- Drives the elbow of a robot arm: it sits on a servo motor's shaft and turns a larger gear.
- Datum: the motor's mounting face. The shaft is 19 mm across and 32 long, with a 6 mm key from 10 to 31 mm.
- The motor's pilot stands 3 mm high round the shaft.
- The mating gear has 75 teeth of module 1.5, 20° pressure angle, 91.5 mm away; its teeth lie from 17 to 31 mm.
- The gear goes in on the motor's shaft, through a hole of 76 mm.
- 8.4 N m at peak, reversing, at up to 4,000 rpm.
- Runs in grease; lost motion shows in the weld.
- 300 a year.

The centre distance fixes the teeth: 2 x 91.5 / 1.5 - 75 = 47. The tip circle is then 73.5 mm, which passes the 76 mm hole.

Strength hardly counts. The tooth force is 8.4 / 0.035 = 240 N, a light load for this module. Wear counts, because it opens the backlash, so the gear is 16MnCr5 with case-hardened teeth. They stay as hobbed, 0.06 mm thin for play. At nearly 15 m/s that will be heard; grinding the flanks would be quieter but dearer.

The face is 16 mm, 1 mm past the mating teeth at each end, so the pair needs no shimming. A hub of 32 x 11 mm toward the motor carries an M5 set screw and stops 2 mm short of the pilot. The bore is ground after hardening, so that the teeth run true.

The part in build123d (millimetres):

```python
"""Pinion 3. z = 0 is its face at the shaft's end, 32 mm from the motor's mounting face, and z points toward the motor."""

import math
from typing import NamedTuple
from build123d import *

MODULE, BACKLASH = 1.5, 0.06
TEETH_3 = (47, 75)


class Servo(NamedTuple):
    """An AC servo motor with brake and absolute encoder; its face is z = 0 and its shaft points to +z."""

    rating: str
    side: float
    length: float
    flange: float
    pilot: float
    pcd: float
    m: float
    shaft: float
    reach: float
    key: float
    grams: float


MOTOR_3 = Servo("1.5 kW 4.8 N m 400 V, 4500 rpm at most", 100, 182, 10, 80, 100, 6, 19, 32, 6, 5000)  # IEC flange FF100
CUT = Mode.SUBTRACT
X, Y, Z = Vector(1, 0, 0), Vector(0, 1, 0), Vector(0, 0, 1)
PITCH = {3: 0.5, 4: 0.7, 5: 0.8, 6: 1, 8: 1.25, 10: 1.5, 12: 1.75, 16: 2, 20: 2.5, 22: 1.5, 32: 1.5}


def at_z(z):
    return Plane((0, 0, z), X, Z)


def polar(r, angle, centre=(0, 0)):
    return centre[0] + r * math.cos(math.radians(angle)), centre[1] + r * math.sin(math.radians(angle))


def corners(u, v, centre=(0, 0)):
    """Four points, counter-clockwise, u and v to each side of the centre."""
    return [(centre[0] + a * u, centre[1] + b * v) for a, b in ((1, 1), (-1, 1), (-1, -1), (1, -1))]


def outline(points):
    """A face through corners (u, v) or (u, v, radius)."""
    spots, edges, ends = [Vector(p[0], p[1]) for p in points], [], []
    for k, p in enumerate(spots):
        a, b = (spots[k - 1] - p).normalized(), (spots[(k + 1) % len(spots)] - p).normalized()
        r, half = points[k][2] if len(points[k]) > 2 else 0, math.radians(a.get_angle(b)) / 2
        run = r / math.tan(half) if r else 0
        ends.append((p + a * run, p + (a + b).normalized() * (r / math.sin(half) - r) if r else None, p + b * run))
    for (start, middle, end), after in zip(ends, ends[1:] + ends[:1]):
        if middle is not None:
            edges.append(Edge.make_three_point_arc(start, middle, end))
        if (after[0] - end).length > 1e-6:
            edges.append(Edge.make_line(end, after[0]))
    face = Face(Wire(edges))
    return face if face.normal_at().Z > 0 else -face


def oblong(u, v, r=0, centre=(0, 0)):
    return outline([(*p, r) for p in corners(u / 2, v / 2, centre)])


def half(points, origin=(0, 0, 0), axis=Z):
    """The half section (radius, height[, corner radius]) of a round piece and its axis, for revolve."""
    side = Y if abs(axis.X) > 0.5 else X
    return Plane(origin, side, side.cross(axis)) * outline(points), Axis(origin, axis)


def spun(points, origin=(0, 0, 0), axis=Z):
    face, about = half(points, origin, axis)
    return Solid.revolve(face, 360, about)


def prism(plane, face, depth):
    return Solid.extrude(plane * face, plane.z_dir * depth)


def facing(origin, way):
    """The plane through a point that faces this way."""
    return Plane(origin, Y if abs(way.X) > 0.9 else X, way)


def turned(plane, place):
    return Plane(place * plane.location)


class Holes(NamedTuple):
    """A pattern of holes, into the piece from a plane. kind: "drill", "tap" or "ream"; sink: a counterbore (d, depth); passage: how far a port's drill goes on."""

    plane: Plane
    spots: list
    d: float
    depth: float
    kind: str = "drill"
    through: bool = True
    sink: tuple = None
    passage: float = 0

    @property
    def mouths(self):
        return [self.plane.from_local_coords(p) for p in self.spots]

    @property
    def drill(self):
        """Diameter and depth of the drill that goes first."""
        if self.kind == "tap":
            return round((self.d - PITCH[self.d]) * 20 + 0.01) / 20, self.passage or self.depth + (0 if self.through else 2 * PITCH[self.d])
        return (self.d - 0.2, self.depth + (0 if self.through else 0.5)) if self.kind == "ream" else (self.d, self.depth)

    def moved(self, place):
        return self._replace(plane=turned(self.plane, place))

    def bodies(self):
        (core, deep), r = self.drill, self.d / 2
        mouth = [(0, 0), (self.sink[0] / 2, 0), (self.sink[0] / 2, -self.sink[1]), (r, -self.sink[1])] if self.sink else [(0, 0), (r, 0)]
        step = [(core / 2, -self.depth), (core / 2, -deep)] if deep > self.depth else []
        one = spun([*mouth, (r, -self.depth), *step, (0, -deep - (0 if self.through else core / 2 / math.tan(math.radians(70))))])
        return [one.moved(self.plane.location * Pos(*p)) for p in self.spots]


class Pocket(NamedTuple):
    """A milled pocket that rises from its floor plane."""

    plane: Plane
    face: Face
    depth: float

    def bodies(self):
        return [prism(self.plane, self.face, self.depth)]


def machine(*cuts):
    """Takes bores, pockets and holes from the piece that is being built."""
    for cut in cuts:
        add(cut.bodies(), mode=CUT)


def broken(points, size=0.5):
    """A half section whose corners marked True are chamfered."""
    out = []
    for k, p in enumerate(points):
        here = Vector(p[0], p[1])
        ends = [here + (Vector(q[0], q[1]) - here).normalized() * size for q in (points[k - 1], points[(k + 1) % len(points)])]
        out += [(round(v.X, 3), round(v.Y, 3)) for v in ends] if len(p) > 2 else [p]
    return out


def involute(teeth):
    """A spur gear's outline, with a tooth on +X."""
    pitch = MODULE * teeth / 2
    base, tip, root = pitch * math.cos(math.radians(20)), pitch + MODULE, pitch - 1.25 * MODULE
    roll = lambda r: math.tan(a := math.acos(min(base / r, 1))) - a
    wide = lambda r: math.degrees((math.pi * MODULE / 2 - BACKLASH) / (2 * pitch) + roll(pitch) - roll(r))
    edges, step = [], 360 / teeth
    for a in (k * step for k in range(teeth)):
        up, down = ([polar(r, a + side * wide(r)) for r in (root, pitch, tip)[::-side]] for side in (-1, 1))
        edges += [Edge.make_three_point_arc(*up), Edge.make_line(up[2], down[0]), Edge.make_three_point_arc(*down), Edge.make_line(down[2], polar(root, a + step - wide(root)))]
    return Face(Wire(edges))


CENTRE = [(0, 0)]


def keyway_to(shaft, width):
    return shaft / 2 + 0.4 * width + 0.3


class Gear(NamedTuple):
    """Teeth from z = 0 to width. A keyed gear has a hub above them, with a set screw on +Y."""

    teeth: int
    width: float
    bore: float
    hub: float = 0
    hub_l: float = 0
    key: float = 0
    set_screw: float = 0
    recess: float = 0

    @property
    def profile(self):
        a, tip, top = self.bore / 2, MODULE * (self.teeth + 2) / 2, self.width + self.hub_l
        back = [(self.hub / 2, self.width), (self.hub / 2, top, True), (a, top, True)] if self.hub else [(self.recess / 2, top), (self.recess / 2, WHEEL_WEB), (a, WHEEL_WEB)]
        return broken([(a, 0, True), (tip, 0), (tip, self.width), *back])

    @property
    def tap(self):
        return Holes(facing((0, self.hub / 2, self.width + self.hub_l / 2), Y), CENTRE, self.set_screw, (self.hub - self.bore) / 2 + 1, "tap")


WHEEL_WEB = 8
PINION_3 = Gear(TEETH_3[0], 16, MOTOR_3.shaft, 32, 11, MOTOR_3.key, 5)


def keyway(bore, width, length):
    return Pocket(at_z(0), oblong(keyway_to(bore, width), width, 0, (keyway_to(bore, width) / 2, 0)), length)


def gear(size, *cuts):
    with BuildPart() as body:
        extrude(involute(size.teeth), size.width + size.hub_l)
        revolve(*half([(r + 1 if r > MODULE * size.teeth / 2 else r, z) for r, z in size.profile]), mode=Mode.INTERSECT)
        machine(*cuts, *([keyway(size.bore, size.key, size.width + size.hub_l), size.tap] if size.key else []))
    return body.part


result = gear(PINION_3)
```
